A safety laser scanner of 1.2 kg sits in the nose of a driverless vehicle and must keep its scan level over door sills. Design its mount.

Measure from the scanner's flat back, the vehicle's middle plane and the ground. The scanner body is 106 long, 102 wide, and runs from 34 to 134 mm high. Its back has four M5 threads at ±35, 55 and 85 high, and a cable socket in the middle, 70 high, whose plug needs a 24 mm way. The floor plate's top is at 25.3. It has two 5.5 mm holes, 41 mm ahead of the back and ±30 from the middle; screws can come only from underneath, because the scanner covers them.

A cover closes the space behind the scanner at 127 mm. Floor dirt and damp get in. One per vehicle, 200 a year.

There are only 8.7 mm between floor and scanner, and the floor's holes lie under the body. That settles the form: an angle whose foot slides beneath the scanner and whose wall takes its back.

It is folded from 3.04 mm S235. With the foot on the floor, 5.7 mm remain. Self-clinching M5 nuts in the foot stand 2 mm high and still clear the body by 3.7 mm, and they let the screws come up from below. The foot reaches 53 mm forward of the scanner's back, under the middle of the body, so the weight stands over it.

The wall ends at 100 mm, above the upper screws and well below the cover. At 96 mm wide the bracket hides behind the 102 mm body. Four 5.5 mm holes and a 24 mm hole for the plug complete it. It is tumbled and zinc plated against the damp.

The part in build123d (millimetres):

```python
"""Scanner bracket. The origin is on the ground in the vehicle's middle plane, 504 behind the scanner's back; +x points aft and z up."""

from build123d import *

SKIRT_T = 2.28
FRAME_T = 3.04
CLEAR = {3: 3.4, 4: 4.5, 5: 5.5, 6: 6.6, 8: 9}
CLINCH = {4: (5.4, 7.9, 2), 5: (6.4, 8.7, 2)}  # self-clinching nuts: hole, body, height
SIDES = (1, -1)  # the far side first, then the near one
AFT = (1, 0, 0)
FLOOR_Z, FLOOR_T = 23, SKIRT_T
FLOOR_TOP = FLOOR_Z + FLOOR_T
RAIL_TOP = 100
SCANNER_X = -557
SCANNER = (106, 102)
SCANNER_BACK = SCANNER_X + SCANNER[0] / 2
SCANNER_HOLES, SCANNER_FEET, SCANNER_PLUG_Z = [(s * 35, z) for s in SIDES for z in (55, 85)], [(-545, s * 30) for s in SIDES], 70
HIGH = (Align.CENTER, Align.CENTER, Align.MAX)


def seat(point, way):
    """A place on a face, its z pointing out of the face."""
    return Plane(point, z_dir=way).location


def holes(places, d, depth, above=0.0):
    """Round holes down from each place, in the part being built."""
    with Locations(*[p * Pos(0, 0, above) for p in places]):
        Cylinder(d / 2, depth + above, align=HIGH, mode=Mode.SUBTRACT)


def round_corners(sketch, points, radius):
    fillet([sketch.vertices().sort_by_distance((*p, 0))[0] for p in points], radius)


def folded(points, t, radii=None):
    """Section of a sheet with one face through the points and the metal on their left; bends have an inside radius of t."""
    line = [Vector(p) for p in points]
    ways = [(b - a).normalized() for a, b in zip(line, line[1:])]
    lefts = [Vector(-w.Y, w.X) for w in ways]
    other = [p + (a + b) * (t / (1 + a.dot(b))) for p, a, b in zip(line, [lefts[0], *lefts], [*lefts, lefts[-1]])]
    with BuildSketch() as section:
        Polygon(*line, *other[::-1], align=None)
        for k, radius in enumerate(radii or [t] * (len(line) - 2), 1):
            inner, outer = (other[k], line[k]) if ways[k - 1].cross(ways[k]).Z > 0 else (line[k], other[k])
            round_corners(section, [(inner.X, inner.Y)], radius)
            round_corners(section, [(outer.X, outer.Y)], radius + t)
    return section.sketch


back = SCANNER_BACK + FRAME_T
with BuildPart() as bracket:
    extrude(Plane.XZ * folded([(SCANNER_FEET[0][0] - 12, FLOOR_TOP), (back, FLOOR_TOP), (back, RAIL_TOP)], FRAME_T), 48, both=True)
    holes([seat((back, y, z), AFT) for y, z in SCANNER_HOLES], CLEAR[5], FRAME_T)
    holes([seat((back, 0, SCANNER_PLUG_Z), AFT)], 24, FRAME_T)
    holes([Pos(x, y, FLOOR_TOP + FRAME_T) for x, y in SCANNER_FEET], CLINCH[5][0], FRAME_T)

result = bracket.part
```
